Under a coater's vacuum chamber, one part links the pump's hose, a pressure gauge and a vacuum switch to the chamber. Datum: centre of the pump port on the baseplate's underside, in mm.

- Port: 14 bore, flat face around it, M4 threads 15 to the left and right.
- The baseplate lies on a deck 1.5 thick; its opening leaves at least 42 × 30 free around the port.
- Hose: G3/8 tail, pointing to the rear, 21 below the datum.
- Gauge: G1/8, on the right. Its body is 28 across and starts 26 from its seat.
- Vacuum switch: G1/8, on the left, 22 across.
- Neighbours below the deck: screw heads from 22.5 to the left, a vent valve from 17 in front, and a gas valve from 30 to the right that, beside the gauge's body, reaches 23 behind the datum.
- Down to 0.02 mbar; the pump draws 0.44 l/s.
- Quantity: 100 a year.

Four passages must meet without leaking, so I drill them into one block of 6061, milled from flat bar. Each hole starts at a port and ends in another passage, so none needs a plug.

The block is 40 mm wide, which clears the screw heads on the left by 2.5 mm. Its front face stops 14 mm from the datum, 3 mm short of the vent valve. A pad 2 mm high passes through the opening, so the block hangs 0.5 mm under the deck and presses only on the baseplate.

A groove 1.5 mm deep in the pad squeezes an O-ring of 2 mm cord by 25%. Two M4 screws run through the full 34 mm height.

The passage to the hose is 15 mm wide, no narrower than the 14 mm port, and keeps 5 mm of metal to the screw holes.

Gauge and switch face each other 38 mm behind the datum. There the gauge's body passes 1 mm behind the gas valve and 5.5 mm under the deck.

CAD program (build123d, mm):

```python
"""Manifold."""

from build123d import *

CLEAR = {3: 3.4, 4: 4.5, 5: 5.5, 6: 6.6}
G18, G38 = (9.728, 0.907, 8.8), (16.662, 1.337, 15)  # ISO 228 G1/8 and G3/8: major, pitch, drill
PUMP_BORE = 14
BLOCK_W, BLOCK_H, BLOCK_Y, PAD_H, BLOCK_AXIS, BLOCK_BOLT = 40, 34, (-14, 53), 2, 21, 15  # manifold
BLOCK_GROOVE, GAUGE_Y, PORT_TAP = (17, 22.4, 1.5), 38, 8  # O-ring 17 x 2
UP = (Align.CENTER, Align.CENTER, Align.MIN)
CUT = Mode.SUBTRACT


def rod(d, z0, z1, mode=Mode.ADD):
    with Locations((0, 0, z0)):
        Cylinder(d / 2, z1 - z0, align=UP, mode=mode)


def slab(x, y, z0, z1, mode=Mode.ADD):
    with Locations((0, 0, z0)):
        Box(x, y, z1 - z0, align=UP, mode=mode)


def block(x0, x1, y0, y1, z0, z1, mode=Mode.ADD):
    with Locations((x0, y0, z0)):
        Box(x1 - x0, y1 - y0, z1 - z0, align=Align.MIN, mode=mode)


def ring(d, bore, h):
    with BuildPart() as piece:
        rod(d, 0, h)
        rod(bore, 0, h, CUT)
    return piece.part


with BuildPart() as manifold:
    block(-BLOCK_W / 2, BLOCK_W / 2, *BLOCK_Y, -BLOCK_H, -PAD_H)
    slab(BLOCK_W, -2 * BLOCK_Y[0], -PAD_H, 0)
    with Locations((0, 0, -BLOCK_GROOVE[2])):
        add(ring(BLOCK_GROOVE[1], BLOCK_GROOVE[0], BLOCK_GROOVE[2]), mode=CUT)
    rod(PUMP_BORE, -BLOCK_AXIS, 0, CUT)
    with GridLocations(2 * BLOCK_BOLT, 0, 2, 1):
        Hole(CLEAR[4] / 2)
    with Locations(Location((0, BLOCK_Y[1], -BLOCK_AXIS), (90, 0, 0))):
        rod(G38[2], 0, BLOCK_Y[1] + PUMP_BORE / 2 + 1, CUT)
        rod(G38[0], 0, PORT_TAP + 2, CUT)
    with Locations(*[Location((s * BLOCK_W / 2, GAUGE_Y, -BLOCK_AXIS), (0, -90 * s, 0)) for s in (-1, 1)]):  # vacuum switch and gauge
        rod(G18[2], 0, BLOCK_W / 2, CUT)
        rod(G18[0], 0, PORT_TAP, CUT)

result = manifold.part
```
